Each anchor of a finger's bellows stands on a plate that is fixed to the glove's cloth while that still lies flat. Let x = 0 lie under the anchor's rear ring, with x running toward the fingertip. Under four of the plates in each glove a seam between two pieces of cloth crosses at x = 11.5, and the plate must carry the bellows' push of up to 14 N over it. On top comes a pad, 15.2 x 13.5 mm, centred on x = 9.5, with its underside 1.2 mm above the cloth; it has two locating holes of 2.2 mm at x = 7 and 12, 1.2 mm deep. Two wires of 1.2 mm lie on the plate under the pad at y = ±5.1. Except in those holes, nothing may stand up under pad or wires. Nine go into each glove, or 180,000 a year.

Sewing suits flat cloth and spreads the load, so the plate is made to be stitched. It has the pad's outline, 15.2 x 13.5 mm, and fills the 1.2 mm under it.

Two rows of 1.2 mm needle holes run along it, 6.6 mm apart. The nearest holes are 2 mm from the seam, so the needle doesn't cut the cloth's edges. Six holes lie behind the seam and four ahead; at 14 N the four carry 3.5 N each along the cloth. The thread lies in grooves 0.4 mm deep, which keeps it clear of the pad.

Two pegs, 0.9 mm high, enter the pad's holes and locate it.

ABS is stiff enough to bridge the seam and takes cement for the pad. At 180,000 a year injection moulding is the plain choice, and one mould half forms pegs, grooves and holes together.

CAD program (CadQuery, mm):

```python
"""Long sole."""

import math
import cadquery as cq

SEAM_BEFORE = 7.5
LONG_LINK = 19
PAD_WIDE = 13.5
PAD_R = 2
PAD_INSET = 1.9
SOLE_T, PEG_D, PEG_HIGH, PEG_PITCH = 1.2, 2, 0.9, 5
STITCH_HOLE, STITCH_SUNK, STITCH_PITCH, STITCH_ROWS = 1.2, 0.4, 2.4, 6.6
SEAM_CLEAR = 2  # from a seam under a sole to the nearest needle holes


def post(at, d, z0, z1, draft):
    """A drafted pin, d across at its free end z1."""
    root = d / 2 + abs(z1 - z0) * math.tan(math.radians(draft))
    return cq.Solid.makeCone(root, d / 2, abs(z1 - z0), cq.Vector(*at, z0), cq.Vector(0, 0, z1 - z0))


def stitch_grooves(ends, y, rows, middle, clear=STITCH_PITCH / 2):
    """Two rows of needle holes between a sole's ends, from `clear` each side of x = middle outward, and the grooves that the thread lies in."""
    rooms = [abs(end - middle) - clear - STITCH_HOLE + 0.1 for end in ends]
    xs = sorted(middle + side * (clear + k * STITCH_PITCH) for side, room in zip((-1, 1), rooms) for k in range(int(room / STITCH_PITCH) + 1))
    ys = (y - rows / 2, y + rows / 2)
    holes = cq.Sketch().push([(x, row) for x in xs for row in ys]).circle(STITCH_HOLE / 2)
    grooves = cq.Sketch().push([((xs[0] + xs[-1]) / 2, row) for row in ys]).slot(xs[-1] - xs[0], STITCH_HOLE + 0.2)
    return holes, grooves


long = LONG_LINK

holes, grooves = stitch_grooves((PAD_INSET, long - PAD_INSET), 0, STITCH_ROWS, long - SEAM_BEFORE, SEAM_CLEAR)
plate = (
    cq.Workplane("XY", origin=(long / 2, 0, 0))
    .box(long - 2 * PAD_INSET, PAD_WIDE, SOLE_T, centered=(True, True, False))
    .edges("|Z")
    .fillet(PAD_R)
    .cut(cq.Workplane("XY").placeSketch(holes).extrude(SOLE_T))
    .cut(cq.Workplane("XY", origin=(0, 0, SOLE_T)).placeSketch(grooves).extrude(-STITCH_SUNK))
)
for side in (-1, 1):
    plate = plate.union(
        cq.Workplane(obj=post(((long + side * PEG_PITCH) / 2, 0), PEG_D - 0.3, SOLE_T, SOLE_T + PEG_HIGH, draft=10))
    )

result = plate
```
